Two level frame tubes of a drone cross over a leg and under a lifting motor; one part holds all four. With the datum on the lower tube's axis over the leg, that tube runs along y and the other 30 mm higher, 30° from +x towards +y, both uncut. The leg's top is 18 mm below the datum; all tubes are 27 mm outside, 24 mm inside. The motor's plate lies 50 mm above the datum, a 41 mm disc with M4 screws 30 mm to either side, square to the upper tube. Expect 600 N up the leg in a hard landing, 46 N of lift from the motor and 45 N on each tube, 433 mm out. Cables pass from the leg through both tubes to the motor, 12.5 mm off its axis along the upper tube, towards -x. Fifteen a year, in salt spray.

With 30 mm between the axes and 27.3 mm bores, only 2.7 mm of material separates the two tubes. I therefore rely on long sleeves against the tubes' leverage: each is 32 by 96 mm, blended into a 34 mm column.

The tubes run through, so the part has to slide along them. Glue spread beforehand would be wiped off. Each sleeve goes on dry and a 3 mm dowel sets its place and roll. Epoxy is then injected through 2.5 mm ports into two ring grooves, 25 mm either side of the middle.

The leg bonds over a 36 mm spigot and its end bears on the column: 600 N on 120 mm² is 5 MPa. The motor seat is a 10 mm thick disc with two ears for M4 inserts, which clear the upper tube on both sides.

Cable ways of 17, 11 and 10 mm link leg, tubes and motor. Sintered PA12 makes these crossing bores and blends in one piece, without tooling.

The model, in build123d:

```python
"""Crossing right."""

import math
from build123d import *

CUT = Mode.SUBTRACT
LEAD_IN = 0.5
STEP = 30  # the upper tube's axis lies this far above the lower one's
TUBE_D = 27
TUBE_BORE = 24
SOCKET_D, SPIGOT_D = TUBE_D + 0.3, TUBE_BORE - 0.3  # 0.15 mm bond line
FEED_WAY = 11
LEAD_WAY = 10
LOCK_D = 3
LOCK_PLAY = 0.1
LOCK_AT = 36
GLUE_PORT, GLUE_W, GLUE_DEPTH, GLUE_AT = 2.5, 4, 0.5, 25  # epoxy is injected into two ring grooves of each sleeve
SLEEVE_D, SLEEVE_L = 32, 96
CROSSING_ANGLE = 60
COLUMN_D, COLUMN_DROP, CROSSING_TOP = 34, 18, 50
BLEND, HEAD_BLEND = 6, 3
SPIGOT_L = 36
SPIGOT_BORE = 17
SEAT_D = 41
MOTOR_LEAD_R = 12.5
EAR_R, EAR_D, EAR_H = 30, 13, 10


def polar(r, angle, z=0.0):
    return Vector(r * math.cos(math.radians(angle)), r * math.sin(math.radians(angle)), z)


def circle_of(r, count, start=0):
    """The x and y of a bolt circle."""
    return [tuple(polar(r, start + 360 * k / count))[:2] for k in range(count)]


def barrel(d, start, end, mode=Mode.ADD):
    """A round boss or bore from one point to another."""
    way = Vector(end) - Vector(start)
    add(Solid.make_cylinder(d / 2, way.length, Plane(start, z_dir=way)), mode=mode)


def holes(d, places, low, high):
    """Upright holes."""
    for x, y in places:
        barrel(d, (x, y, low), (x, y, high), CUT)


def cone(d, mouth, way, depth):
    """A 90 degree countersink or lead-in, d across at its mouth."""
    add(Solid.make_cone(d / 2, d / 2 - depth, depth, Plane(mouth, z_dir=way)), mode=CUT)


def outline(points, plane=Plane.XZ):
    with BuildSketch(plane) as sketch:
        Polygon(*points, align=None)
    return sketch.sketch


def spigot(start, way, length=SPIGOT_L):
    """A plug that is bonded into a tube, with a lead-in."""
    start, way = Vector(start), Vector(way)
    barrel(SPIGOT_D, start, start + way * (length - 1))
    add(Solid.make_cone(SPIGOT_D / 2, SPIGOT_D / 2 - 1, 1, Plane(start + way * (length - 1), z_dir=way)))


def socket(mouth, way, depth):
    """A bore that a tube is bonded into, with a lead-in."""
    barrel(SOCKET_D, mouth, Vector(mouth) + Vector(way) * depth, CUT)
    cone(SOCKET_D + 2 * LEAD_IN, mouth, way, LEAD_IN + 0.2)


def glued_sleeve(middle, way, length, side):
    """A bore that is slid along a tube; epoxy then goes in from that side, by a port to each of two ring grooves."""
    middle, way = Vector(middle), Vector(way)
    socket(middle - way * length / 2, way, length)
    cone(SOCKET_D + 2 * LEAD_IN, middle + way * length / 2, -way, LEAD_IN + 0.2)
    for groove in (middle - way * GLUE_AT, middle + way * GLUE_AT):
        barrel(SOCKET_D + 2 * GLUE_DEPTH, groove - way * GLUE_W / 2, groove + way * GLUE_W / 2, CUT)
        barrel(GLUE_PORT, groove, groove + Vector(side) * TUBE_D, CUT)


def lock_hole(middle, side):
    """For the dowel through a sleeve and its tube's wall."""
    barrel(LOCK_D + LOCK_PLAY, middle, Vector(middle) + Vector(side) * TUBE_D, CUT)


EARS = circle_of(EAR_R, 2, 90)


def turned(places, angles):
    """Places in a sector, repeated at each angle."""
    return [tuple(Vector(x, y).rotate(Axis.Z, a))[:2] for a in angles for x, y in places]


def motor_seat(z, turn=0):
    """The outline under a motor: a disc with two ears."""
    with BuildSketch(Plane.XY.offset(z).rotated((0, 0, turn))) as seat:
        Circle(SEAT_D / 2)
        SlotCenterToCenter(2 * EAR_R, EAR_D, rotation=90)
        fillet([v for v in seat.vertices() if abs(math.hypot(v.X, v.Y) - SEAT_D / 2) < 0.01 and abs(v.Y) > 1], 3.5)
    return seat.sketch


def crossing_foot():
    """The lower sleeve, blended into the column, which stands on the leg."""
    with BuildPart() as foot:
        barrel(COLUMN_D, (0, 0, -STEP), (0, 0, STEP - 4))
        barrel(SLEEVE_D, (0, -SLEEVE_L / 2, 0), (0, SLEEVE_L / 2, 0))
        fillet(foot.edges().filter_by(GeomType.BSPLINE), BLEND)
        holes(2 * COLUMN_D, [(0, 0)], -STEP, -COLUMN_DROP)
    return foot.part


def make_crossing_left():
    """Sleeves for the lower tube (along y) and the upper one, a spigot for the leg and a seat for a motor."""
    turn = 90 + CROSSING_ANGLE
    upper, rise = polar(1, turn), Vector(0, 0, STEP)
    with BuildPart() as crossing:
        revolve(outline([(0, 0), (COLUMN_D / 2, 0), (COLUMN_D / 2, STEP - 4), (SEAT_D / 2, CROSSING_TOP - EAR_H), (0, CROSSING_TOP - EAR_H)]), Axis.Z)
        extrude(motor_seat(CROSSING_TOP - EAR_H, turn), EAR_H)
        barrel(SLEEVE_D, rise - upper * SLEEVE_L / 2, rise + upper * SLEEVE_L / 2)
        fillet(crossing.edges().filter_by(GeomType.BSPLINE), HEAD_BLEND)
        add(crossing_foot())
        spigot((0, 0, -COLUMN_DROP), (0, 0, -1))
        for middle, outboard, inner in ((Vector(), Vector(0, 1, 0), polar(1, 180)), (rise, -upper, polar(1, turn + 90))):
            glued_sleeve(middle, outboard, SLEEVE_L, inner)
            lock_hole(middle + outboard * LOCK_AT, inner)
        holes(SPIGOT_BORE, [(0, 0)], -COLUMN_DROP - SPIGOT_L, 0)
        holes(FEED_WAY, [(0, 0)], 0, STEP)
        holes(LEAD_WAY, turned([(MOTOR_LEAD_R, 0)], [turn]), STEP, CROSSING_TOP)
        holes(5, turned(EARS, [turn]), CROSSING_TOP - 8, CROSSING_TOP)  # M4 inserts
    return crossing.part


with BuildPart() as crossing:
    add(mirror(make_crossing_left(), Plane.XZ, mode=Mode.PRIVATE))

result = crossing.part
```
